Each wrist belt of the robot bends round a pair of rollers, and both rollers of a pair sit on one spindle. That spindle is what we need.

It is fixed across an aluminium slide 16 mm wide, in a reamed hole of 8 mm; the middle of the slide is the datum. Each roller runs on a 686 bearing, 6 x 13 x 5, whose inner ring is 8.2 outside. The bearings are centred 17.4 mm to either side. Each roller is 28 across and pushes with up to 120 N, at right angles to the spindle. The chamber is dry. Once fitted, the spindle must not turn or creep in the slide, or the belt will wander. With two pairs per robot, that makes 3,000 a year.

A press fit holds the spindle without a screw, for which the slide has little room. The middle is 8.03 in the 8 mm hole, and an 11 mm collar, 3 thick, stops against the slide. So the rollers land in the right place however hard it is pressed.

Both ends are 6 mm journals, 5.5 long, for the bearings. Their shoulders are 14.9 mm from the middle and about 8 in diameter, so they touch the inner rings only and never rub the outer ones.

Bending is greatest at the slide's face on the side without the collar: 120 N x 9.4 mm on 8 mm gives 22 MPa. Plain C45, turned from bar in one pass through the lathe, carries that unhardened, since the bearings' rings stand still on it. Only the journals need more: their k5 is a band of 5 µm, so they are left slightly over size and then ground.

CAD program (FreeCAD, mm):

```python
"""Idler spindle."""

import math
import FreeCAD as App
import Part
from FreeCAD import Vector


def broken(corners):
    """A closed section from (diameter, z) or (diameter, z, chamfer), with its chamfers."""
    points, out = [Vector(c[0] / 2, 0, c[1]) for c in corners], []
    for k, (corner, p) in enumerate(zip(corners, points)):
        beside = points[k - 1], points[(k + 1) % len(points)]
        out += [p + (q - p).normalize() * corner[2] for q in beside] if len(corner) > 2 else [p]
    return out


def turned(section):
    """Revolves a closed section about the z axis."""
    face = Part.Face(Part.makePolygon([*section, section[0]]))
    return face.revolve(Vector(0, 0, 0), Vector(0, 0, 1), 360)


BELT_PITCH = 3
BELT_BACK = 0.8
PITCH_LINE = 0.2

WRIST_PULLEY_TEETH = 36
WRIST_PULLEY_RADIUS = WRIST_PULLEY_TEETH * BELT_PITCH / (2 * math.pi) - PITCH_LINE
BELT_R = WRIST_PULLEY_RADIUS + BELT_BACK / 2
IDLER_SLIDE_WIDTH = 16
SPINDLE_HOLE_D, SPINDLE_HOLE_LEVEL = 8, IDLER_SLIDE_WIDTH / 2
SPINDLE_D, SPINDLE_SHOULDER, SPINDLE_HALF = SPINDLE_HOLE_D + 0.03, BELT_R - 2.5, BELT_R + 3
IDLER_SPINDLE = [
    (6, -SPINDLE_HALF, 0.4), (6, -SPINDLE_SHOULDER),
    (SPINDLE_D, -SPINDLE_SHOULDER, 0.3), (SPINDLE_D, SPINDLE_HOLE_LEVEL),
    (11, SPINDLE_HOLE_LEVEL), (11, SPINDLE_HOLE_LEVEL + 3),
    (8, SPINDLE_HOLE_LEVEL + 3), (8, SPINDLE_SHOULDER),
    (6, SPINDLE_SHOULDER), (6, SPINDLE_HALF, 0.4),
    (0, SPINDLE_HALF), (0, -SPINDLE_HALF),
]

result = turned(broken(IDLER_SPINDLE))
Part.show(result)
```
